Between a humanoid's head and its chest and back covers there is an opening that needs closing. The vertical neck post, 20 mm thick, is the datum.
- Opening: 156 mm wide at the shoulders, narrowing to 88 mm at its front edge. It runs from 136 mm ahead of the post to 62 mm behind.
- The surface must carry on that of the covers, which crowns near the post and drops about 65 mm to the front edge.
- The hollow neck of the head, about 95 mm wide, is fixed to this piece, and its lower edge should not show as a raw joint.
- Head and closing piece lift off together, straight up over the post.
- In place, two screws hold the neck to the post, and this piece hangs from the neck. It bears the head's shell only once they are lifted off, indoors.
- 20 a year.

A light, doubly curved piece at 20 a year is a print: resin, painted dark.

Its outline is that of the opening, drawn in by 0.4 mm all round, and its sides are upright, so that it can lift out with the head. With no gap to the covers, a painted print would jam there. The outer surface continues the covers only along a raised border about 8.6 mm wide. Inside that border the surface is sunk by 5 mm. The neck stands in this dish and is glued to its floor, so the joint lies below the line of the covers and the border hides it from the side. From ahead the joint stays in view, because the border there lies over 30 mm lower; so the glue line must be filled, and painted over together with the neck and the collar.

The floor of the dish is 2.5 mm thick. The border is 7.5 mm thick, because the inside follows one smooth surface under both, and that stiffens the edge that people grip. A 64 mm hole, centred 4 mm ahead of the post, passes over it with at least 18 mm to spare and stays inside the neck's footprint.

CAD program (CadQuery, mm):

```python
"""Collar. The z axis is that of the neck post, and the front is -y; z = 0 lies 694 mm under the crown of the surface."""

import math
import cadquery as cq

FAR = 1000

WALL, SEAM = 2.5, 0.4             # of a cover, and the gap between covers
TORSO_ROWS = [
    (694, -120, 120, -20, 14, 3, 3, -3), (691, -150, 150, -42, 33, 3, 3, -5), (680, -170, 170, -73, 60, 3.1, 3.2, -7),
    (660, -182, 182, -107, 86, 3.3, 3.4, -10), (630, -188, 188, -135, 104, 3.6, 3.5, -12), (587, -194, 194, -151, 113, 3.7, 3.5, -14),
    (540, -200, 200, -157, 116, 3.3, 3.5, -16), (505, -201, 201, -159, 116, 3.2, 3.4, -18), (470, -190, 190, -159, 115, 3.2, 3.5, -18),
    (420, -171, 171, -156, 113, 3.4, 3.8, -18), (340, -160, 160, -147, 111, 3.4, 4.1, -18), (265, -156, 156, -140, 109, 3.5, 4.2, -20),
    (200, -155, 155, -135, 100, 3.6, 4, -30), (150, -153, 153, -129, 70, 3.5, 3, -38), (122, -142, 142, -120, 50, 3.2, 3, -40),
    (104, -118, 118, -106, 30, 3, 3, -40)]


def section(z, x0, x1, y0, y1, front, back, mid):
    """A closed, full oval at height z, from x0 to x1, and from y0 to y1."""
    fine = []
    for k in range(401):
        c, s = math.sin(k * math.pi / 200), math.cos(k * math.pi / 200)
        power, depth = (back, y1 - mid) if s > 0 else (front, y0 - mid)
        u = 0.5 + 0.5 * math.copysign(abs(c) ** (2 / power), c)
        fine.append(cq.Vector(x0 + (x1 - x0) * u, mid + depth * abs(s) ** (2 / power), z))
    run = [0]
    for a, b in zip(fine, fine[1:]):
        run.append(run[-1] + (b - a).Length)
    p = []
    for k in range(30):
        s = run[-1] * (k + 0.3) / 30
        i = sum(r <= s for r in run) - 1
        p.append(fine[i] + (fine[i + 1] - fine[i]) * ((s - run[i]) / (run[i + 1] - run[i])))
    p *= 2
    way = [(p[k + 1] - p[k - 1]) * (2 / 3) - (p[k + 2] - p[k - 2]) * (1 / 12) for k in range(31)]
    return cq.Wire.assembleEdges([
        cq.Edge.makeSpline(p[k:k + 11], tangents=[way[k], way[k + 10] * 0.99], parameters=list(range(11)), scale=False)
        for k in (0, 10, 20)])


def even(rows, count):
    """Rows at even steps, on curves that pass through the given ones and never overshoot them."""
    steps = [math.hypot(b[0] - a[0], max(abs(v - u) for u, v in zip(a[1:5], b[1:5]))) for a, b in zip(rows, rows[1:])]
    rates = [[(v - u) / h for u, v in zip(a, b)] for a, b, h in zip(rows, rows[1:], steps)]
    slopes = [rates[0], *([2 * p * q / (p + q) if p * q > 0 else 0 for p, q in zip(a, b)] for a, b in zip(rates, rates[1:])), rates[-1]]
    out = []
    for i in range(count):
        s, k = i * sum(steps) / (count - 1), 0
        while k < len(steps) - 1 and s > steps[k]:
            s, k = s - steps[k], k + 1
        t, h = s / steps[k], steps[k]
        out.append([(1 + 2 * t) * (1 - t) ** 2 * a + t * (1 - t) ** 2 * h * p + t * t * (3 - 2 * t) * b + t * t * (t - 1) * h * q
                    for a, b, p, q in zip(rows[k], rows[k + 1], slopes[k], slopes[k + 1])])
    return out


def inset(rows, wall):
    """The rows of the room that lies a wall's thickness inside."""
    out = []
    for k, (z, x0, x1, y0, y1, front, back, mid) in enumerate(rows):
        p, q = rows[max(k - 1, 0)], rows[min(k + 1, len(rows) - 1)]
        run, spread = p[0] - q[0], q[2] - p[2]
        side = wall * run / math.hypot(run, spread)
        drop = wall * spread / math.hypot(run, spread)
        thin = [wall * math.hypot(1, g) - g * drop for g in ((p[3] - q[3]) / run, (q[4] - p[4]) / run)]
        out.append((z - drop, x0 + side, x1 - side, y0 + thin[0], y1 - thin[1], front, back, mid))
    return out


def skin(wall=0):
    """The smooth body of the torso, or the room a wall's thickness inside it."""
    rows = even(TORSO_ROWS, 36)
    return cq.Workplane(obj=cq.Solid.makeLoft([section(*r) for r in (inset(rows, wall) if wall else rows)]))


DISH, COLLAR_BORDER = 5, 9        # the collar is sunk inside a raised border


def collar_room(border=0):
    """Its sides are parallel, so that the chest and the back slide off past the collar."""
    half = [(44 - 0.7 * border, border - 136), (78 - border, -45 + 0.2 * border), (78 - border, 62 - border)]
    return (
        cq.Workplane("XY", origin=(0, 0, 600))
        .polyline(half + [(-x, y) for x, y in reversed(half)]).close()
        .extrude(FAR - 600)
        .edges("|Z").edges(">>Y[1]").fillet(70 - border)
        .edges("|Z and <Y").fillet(22 - border)
        .edges("|Z and >Y").fillet(41 - border)
    )


def make_collar():
    return (
        skin()
        .intersect(collar_room(SEAM))
        .cut(skin(DISH + WALL))
        .cut(collar_room(COLLAR_BORDER).cut(skin(DISH)))
        .cut(cq.Workplane("XY", origin=(0, -4, 0)).circle(64 / 2).extrude(FAR))
    )


result = make_collar()
```
